- Holds a thin sheet-metal corner funnel on a swinging bar. The funnel opens carton flaps.
- Datum: the bar's axis; x toward the carton, y up.
- Bar: 25 mm square. The clamp must slide along it to suit other cartons, and then be locked from above.
- Funnel: its flat back lies at x 39, with two M4 screws at y ±9.
- Motion: the bar swings through 60° in 0.4 s.
- Load: up to 65 N vertically on the funnel, if it comes down on a badly placed carton.
- Four in each machine, 480 a year.

The piece is a flat plate with a square window, so a laser cuts its whole shape from 12 mm 6061-T6 in one pass. Tapping in a jig finishes it.

The window is 25.6 square, which gives the bar 0.3 mm a side: enough to slide, while the square shape stops the clamp from turning. An M6 set screw in the top edge locks it. The plate is 42 high, so that screw has 8 mm of thread between the edge and the window.

A nose carries the funnel out to x 39. It tapers from 42 to 34 high, which still leaves 6 mm of metal beyond each M4 hole. These holes enter the end face at mid-thickness, with 4 mm of metal on either side, and the screws grip for more than 9 mm.

CAD program (build123d, mm):

```python
"""Funnel clamp, as the laser leaves it.

Three holes are not drawn. They are drilled and tapped afterwards, all at mid-thickness (z = 6): M6 from the top edge into the window at x = 0, and two M4, 11 deep, into the end face at y = -9 and 9.
"""

from collections import defaultdict
from build123d import *

X, Y, Z = Vector(1, 0, 0), Vector(0, 1, 0), Vector(0, 0, 1)
CUT = Mode.SUBTRACT
EYE_T = 22
FLAP_Y = 205
CARRIAGE_T = 36
HANGER_T = 15
FLAP_BAR = 25
FUNNEL_CLAMP_T = 12
FUNNEL_CORNER = (134, 212)  # the funnel's corner, from the carton's middle; the second figure places its flat back
FLAP_BAR_Y = FLAP_Y + CARRIAGE_T / 2 + HANGER_T + 2 + EYE_T / 2
PITCH = {3: 0.5, 4: 0.7, 5: 0.8, 6: 1, 8: 1.25, 10: 1.5, 12: 1.75, 16: 2}
HOLES = defaultdict(list)  # by piece; empty here, so no hole is drawn


def spot(origin, z=Z, x=None):
    """A place: an origin, and the ways in which the piece's z and x point."""
    z = Vector(z).normalized()
    return Plane(Vector(origin), x_dir=x or (Y if abs(z.X) > 0.9 else X), z_dir=z).location


def rounded(*corners):
    """A sketch from corners (x, y) or (x, y, radius)."""
    with BuildSketch() as sketch:
        Polygon(*[c[:2] for c in corners], align=None)
        for x, y, *radius in corners:
            if radius and radius[0]:
                fillet(sketch.vertices().sort_by_distance((x, y, 0))[0], radius[0])
    return sketch.sketch


def panel(x0, x1, y0, y1, r=0):
    return rounded((x0, y0, r), (x1, y0, r), (x1, y1, r), (x0, y1, r))


def slab(sketch, z0, z1, mode=Mode.ADD, at=Location()):
    """Extrudes a sketch from z0 to z1."""
    extrude(at * Pos(0, 0, z0) * sketch, amount=z1 - z0, dir=Plane(at).z_dir, mode=mode)


def spun(points, at=Location()):
    """The solid of revolution about z of a half section (r, z)."""
    return Solid.revolve(Face(Wire.make_polygon([(r, 0, z) for r, z in points])), 360, Axis.Z).moved(at)


def drill(piece):
    """Cuts the holes that HOLES lists for this piece, if any."""
    tools = []
    for h in HOLES[piece]:
        r, end, side = h.d / 2, h.depth, [(h.d / 2, 0)]
        if h.sink:
            side = [(h.sink / 2, 0), (r, h.sink / 2 - r)]
        if h.kind == "tap":
            side += [(r, end), (r - PITCH[h.d] / 2, end)]
            r, end = r - PITCH[h.d] / 2, end + 2 * PITCH[h.d]
        tools.append(spun([(0, 0), *side, (r, end), (0, end + 0.6 * r)], spot(h.at, h.along)))
    if tools:
        add(tools, mode=CUT, clean=False)


def make_plate(name, outline, t, *windows):
    with BuildPart() as plate:
        slab(outline, 0, t)
        for window in windows:
            slab(window, 0, t, CUT)
        drill(name)
    return plate.part


reach, half = FLAP_BAR_Y - FUNNEL_CORNER[1], FLAP_BAR / 2 + 0.3

result = make_plate("Funnel clamp", rounded((-21, -21, 4), (21, -21, 4), (reach, -17), (reach, 17), (21, 21, 4), (-21, 21, 4)), FUNNEL_CLAMP_T, panel(-half, half, -half, half))
```
